- Carries the front edge of a workbench's top across a shelf bay and a recessed panel.
- Datum: left end x = 0, front face y = 0, worktop underside z = 0.
- Posts stand at x = 0 and x = 1,034. An upright between x = 412 and 439 supports the rail from below at z = -43.
- The worktop puts 1.4 N/mm on it. Screws of 4.8 mm come up into the worktop at x = 69, 519 and 969, y = 23, and are driven from below.
- The recessed panel's front is at y = 42, with side flanges that reach forward to y = 27 below z = -3.
- The bay below must stay easy to reach into.
- Indoors, damp cleaning. Yearly need: 1,500.

The longest free span is from the upright to the right post, 595 mm. At 1.4 N/mm the moment is 62 N m. A channel folded from 1.2 mm DC01, 43 mm high with a 34 mm top flange and a 12 mm lower lip, has a section modulus of about 1,000 mm³, so the stress is 62 MPa.

The channel opens inwards. The front is a plain face, and a screwdriver reaches the three 5.5 mm holes past the short lip. The top flange ends 8 mm before the recessed panel.

It runs in one piece from post to post and sits on the upright. Laser cutting and two folds need no special tools. Powder coating follows once it is welded in.

CAD program (CadQuery, mm):

```python
"""Top rail."""

import cadquery as cq

L = 1135
T = 1.2
POST = 41
WIDE_POST = 60
RAIL_H, RAIL_TOP, RAIL_LIP = 43, 34, 12
SCREW_IN = 23
SCREW_HOLE = 5.5
BACK_SCREWS = (110, 560, 1010)

rail = (
    cq.Workplane("YZ")
    # outside of the sheet
    .moveTo(RAIL_TOP, 0)
    .lineTo(2 * T, 0)
    .tangentArcPoint((0, -2 * T), relative=False)
    .lineTo(0, 2 * T - RAIL_H)
    .tangentArcPoint((2 * T, -RAIL_H), relative=False)
    .lineTo(RAIL_LIP, -RAIL_H)
    # inside of the sheet
    .lineTo(RAIL_LIP, T - RAIL_H)
    .lineTo(2 * T, T - RAIL_H)
    .tangentArcPoint((T, 2 * T - RAIL_H), relative=False)
    .lineTo(T, -2 * T)
    .tangentArcPoint((2 * T, -T), relative=False)
    .lineTo(RAIL_TOP, -T)
    .close()
    .extrude(L - WIDE_POST - POST)
)

screw_holes = (
    cq.Workplane("XY")
    .pushPoints([(x - POST, SCREW_IN) for x in BACK_SCREWS])
    .circle(SCREW_HOLE / 2)
    .extrude(-2 * T)
)

result = rail.cut(screw_holes)
```
